Four charge lamps sit on a board inside a drone's battery, and their light has to show on top of the battery's cover. Lamps and cover holes (1.55 mm across) share the same places, 1, 3.8, 6.6 and 9.4 mm to one side of the pack's centre line; the board lies 3.8 mm below the cover's flat inner seat, the lamps rise less than 1.1 mm from it, and the arched outer surface is 2.1 mm above the seat at the first hole and 1.4 mm at the last. A push button's flange begins 1.3 mm across the centre line on the other side, and 500,000 packs are built each year.

Four loose pins this small would be slow to place by hand, so I join them with a bar and mould one piece in PC, which lets the light through. The bar is 2.4 mm wide and 1.1 mm thick. It is glued up against the cover's seat, which sets the height and keeps the pins off the lamps, and ends 1.1 mm short of the button's flange.

Above the bar, 1.3 mm pins fill the holes with about 0.12 mm of play all round. Their tops follow the cover's arch, so they finish flush and nothing catches a finger. Straight pins could drag or stick in the mould over their 1.4 to 2.1 mm, so these taper by 1° from the bar to their tops. The longest ends 1.22 mm across, where its play has grown to 0.16 mm.

Below it, pins of 1.6 mm reach down to 1.2 mm above the board. They stop just over the lamps and catch most of the light without touching. They taper by 3° toward the lamps, so they release from the mould, which parts at the bar.

The bar also carries some light from one pin to the next. I accept that, because a lit lamp still stands out from its neighbour.

The part in FreeCAD (millimetres):

```python
"""Light guide, drawn in the aircraft's coordinates with z up.

The cover's seat lies at z = 38.4 and the board's top at z = 34.6. x = 0 is the pack's centre line, and the lamps lie toward -x.
The cover's outer surface is part of the fuselage's skin, which trims the upper pins.
"""

import math
import FreeCAD as App
import Part
from FreeCAD import Vector

FUSELAGE = [(-73, 17.0, 12.1, 40.3, 2.6), (-50, 17.5, 12.3, 40.8, 2.4), (-25, 18.6, 12.7, 40.7, 2.4),
            (0, 19.0, 12.8, 39.8, 2.4), (24, 18.9, 12.9, 37.9, 2.4), (40, 18.6, 13.0, 35.9, 2.4),
            (48, 18.3, 13.0, 34.7, 2.4), (54, 17.7, 12.6, 33.8, 2.4), (58.5, 16.1, 11.4, 33.0, 2.5),
            (62, 12.8, 9.2, 32.1, 2.8), (64.6, 8.4, 6.1, 30.7, 3.7), (65.8, 4.2, 3.2, 28.8, 5.4)]
CROWN_RISE = 1.3
WAIST_Z = 23
BUTTON_AT = (6, -16)
BUTTON_SEAT = 38.4
LAMP_X, LAMP_D = (-9.4, -6.6, -3.8, -1), 1.3
PCB = 0.8
PACK_Z = 33.8


def peg(at, d, start, end, draft):
    """A round pin that narrows from start to end."""
    height, way = abs(end - start), math.copysign(1, end - start)
    return Part.makeCone(d / 2, d / 2 - height * math.tan(math.radians(draft)), height,
                         Vector(at[0], at[1], start), Vector(0, 0, way))


def bezier(points):
    curve = Part.BezierCurve()
    curve.setPoles([Vector(*p) for p in points])
    return curve.toShape()


def section(y, half, crown, top, belly):
    """The fuselage across y: an arched crown, sloping shoulders, and flanks that turn into the belly."""
    crease = top - CROWN_RISE * crown / 12.8
    rise = crease - WAIST_Z
    shoulder = [(crown, crease), (crown + 0.62 * (half - crown), crease - 0.25 * rise), (0.982 * half, WAIST_Z + 0.45 * rise),
                (half, WAIST_Z)]
    flank = [(half, WAIST_Z), (0.987 * half, 12), (0.87 * half, belly), (0.54 * half, belly)]
    edges = [bezier([(x, y, z) for x, z in run]) for run in (shoulder, flank)]
    edges.append(Part.makeLine(Vector(flank[-1][0], y, flank[-1][1]), Vector(-flank[-1][0], y, flank[-1][1])))
    edges += [bezier([(-x, y, z) for x, z in reversed(run)]) for run in (flank, shoulder)]
    edges.append(bezier([(-crown, y, crease), (0, y, 2 * top - crease), (crown, y, crease)]))
    return Part.Wire(edges)


def even(rows, count=23):
    """Rows at even steps, on curves that pass through the given ones and never overshoot them."""
    steps = [math.dist(a[:2], b[:2]) ** 0.6 for a, b in zip(rows, rows[1:])]
    rates = [[(v - u) / h for u, v in zip(a, b)] for a, b, h in zip(rows, rows[1:], steps)]
    slopes = [rates[0], *([2 * p * q / (p + q) if p * q > 0 else 0 for p, q in zip(a, b)] for a, b in zip(rates, rates[1:])), rates[-1]]
    out = []
    for i in range(count):
        s, k = i * sum(steps) / (count - 1), 0
        while k < len(steps) - 1 and s > steps[k]:
            s, k = s - steps[k], k + 1
        t, h = s / steps[k], steps[k]
        out.append([(1 + 2 * t) * (1 - t) ** 2 * a + t * (1 - t) ** 2 * h * p + t * t * (3 - 2 * t) * b + t * t * (t - 1) * h * q
                    for a, b, p, q in zip(rows[k], rows[k + 1], slopes[k], slopes[k + 1])])
    return out


def fuselage():
    """The fuselage's skin."""
    return Part.makeLoft([section(*row) for row in even(FUSELAGE)], True, False, False, 8)


y = BUTTON_AT[1]
# the pins narrow away from the bar, where the mould parts
skin = fuselage()
upper = [peg((x, y), LAMP_D, BUTTON_SEAT - 0.1, 45, 1).common(skin) for x in LAMP_X]
bar = Part.makeBox(LAMP_X[-1] - LAMP_X[0] + 2.4, 2.4, 1.1, Vector(LAMP_X[0] - 1.2, y - 1.2, BUTTON_SEAT - 1.1))
bar = bar.makeFillet(0.8, [e for e in bar.Edges if e.BoundBox.ZLength > 0.5])
lower = [peg((x, y), 1.6, BUTTON_SEAT - 1, PACK_Z + PCB + 1.2, 3) for x in LAMP_X]
guide = bar.multiFuse(upper + lower).removeSplitter()

result = guide
Part.show(result)
```
